Design the motor pinion that drives the innermost shaft of a robot's wrist. Taking the motor's flange face as zero and measuring along its shaft, the shaft is 22 mm thick with a 6 mm key, has a shoulder at 7 mm and ends at 55; the mating wheel, module 2 with 52 teeth, lies between 14 and 28 mm at a centre distance of 98, and a second wheel on that same axis, 120 mm across its tips, lies between 38 and 52. The motor gives 30 N m at its peak and up to 4,000 rpm, the gears run in grease, and the pinion must leave with the motor through a bore of 110 mm that narrows to 102 mm below a depth of 8 mm; 400 a year.

The distance of 98 mm and the mate's 52 teeth leave 46 for the pinion. Its tips measure 96 mm, so it passes the bore even where that narrows to 102 mm.

A toothed body along the whole shaft would strike the second wheel: 48 + 60 is more than 98. The teeth therefore run only from 13 to 29 mm, one more than the mate on each side, and a hub of 38 mm carries on to 56. It clears the second wheel by 19 mm. A short hub on the other side meets the shaft's shoulder.

The tooth force is 30 / 0.046 = 650 N. The blank is turned from 16MnCr5 bar, hobbed and case hardened, which gives hard flanks without grinding; the teeth are cut 0.12 mm thin for the distortion. A keyway carries the torque, and an M6 set screw in the long hub keeps the pinion from sliding.

The model, in CadQuery:

```python
"""Pinion 6."""

import math
import cadquery as cq

KEY = {22: (6, 2.8)}  # DIN 6885: width, and depth in the hub, by shaft
BACKLASH = 0.06
EDGE = 0.5


def polar(r, angle):
    return r * math.cos(math.radians(angle)), r * math.sin(math.radians(angle))


WRIST_MODULE = 2
WRIST_CENTRES = 98
WHEEL_TEETH = 52
PINION_TEETH = WRIST_CENTRES - WHEEL_TEETH
WHEEL_Z = (-28, -14)
PINION_SET_Z = -42


def tip(count, module=WRIST_MODULE):
    return module * (count + 2)


def flank(module, count, backlash):
    """(radius, half the tooth's angle) from root to tip of an involute of 20 degrees."""
    pitch = module * count / 2
    base, root = pitch * math.cos(math.radians(20)), pitch - 1.25 * module

    def involute(r):
        a = math.acos(min(base / r, 1))
        return math.tan(a) - a

    return [(r, (math.pi * module / 2 - backlash) / (2 * pitch) + involute(pitch) - involute(r)) for r in (root + 2.25 * module * k / 4 for k in range(5))]


def cut_teeth(body, module, count, low, high):
    """Spur teeth, with a tooth on +x."""
    side = [polar(r, 180 / count - math.degrees(a)) for r, a in flank(module, count, BACKLASH * module)]
    other = [(x, -y) for x, y in side]
    gap = (
        cq.Workplane("XY", origin=(0, 0, low - 0.2))
        .moveTo(*side[0])
        .spline(side[1:], includeCurrent=True)
        .lineTo(side[-1][0] + module, side[-1][1])
        .lineTo(other[-1][0] + module, other[-1][1])
        .lineTo(*other[-1])
        .spline(other[-2::-1], includeCurrent=True)
        .close()
        .extrude(high - low + 0.4)
        .val()
    )
    gaps = cq.Workplane("XY").polarArray(0, 180 / count, 360, count).eachpoint(lambda loc: gap.moved(loc))
    return body.cut(gaps)


SET_SCREW = 6

start, end = -56, -7
low, high = WHEEL_Z[0] - 1, WHEEL_Z[1] + 1
hub, bore = 38, 22
r_hub, r_tip, r_bore = hub / 2, tip(PINION_TEETH) / 2, bore / 2

# A half section of (radius, height), with each proud corner chamfered
wheel = (
    cq.Workplane("XZ")
    .polyline([
        (r_hub - EDGE, start),
        (r_hub, start + EDGE),
        (r_hub, low),
        (r_tip - EDGE, low),
        (r_tip, low + EDGE),
        (r_tip, high - EDGE),
        (r_tip - EDGE, high),
        (r_hub, high),
        (r_hub, end - EDGE),
        (r_hub - EDGE, end),
        (r_bore + EDGE, end),
        (r_bore, end - EDGE),
        (r_bore, start + EDGE),
        (r_bore + EDGE, start),
    ])
    .close()
    .revolve(360, (0, 0), (0, 1))
)
wheel = cut_teeth(wheel, WRIST_MODULE, PINION_TEETH, low, high)

# Keyway
width, deep = KEY[bore]
keyway = cq.Workplane("XY", origin=(0, 0, start)).box(r_bore + deep, width, end - start, centered=(False, True, False))
wheel = wheel.cut(keyway)

# Set screw, through the hub into the bore
set_screw = cq.Workplane("YZ", origin=(0, 0, PINION_SET_Z)).circle(SET_SCREW / 2).extrude(-(r_hub + 1))
wheel = wheel.cut(set_screw)

result = wheel
```
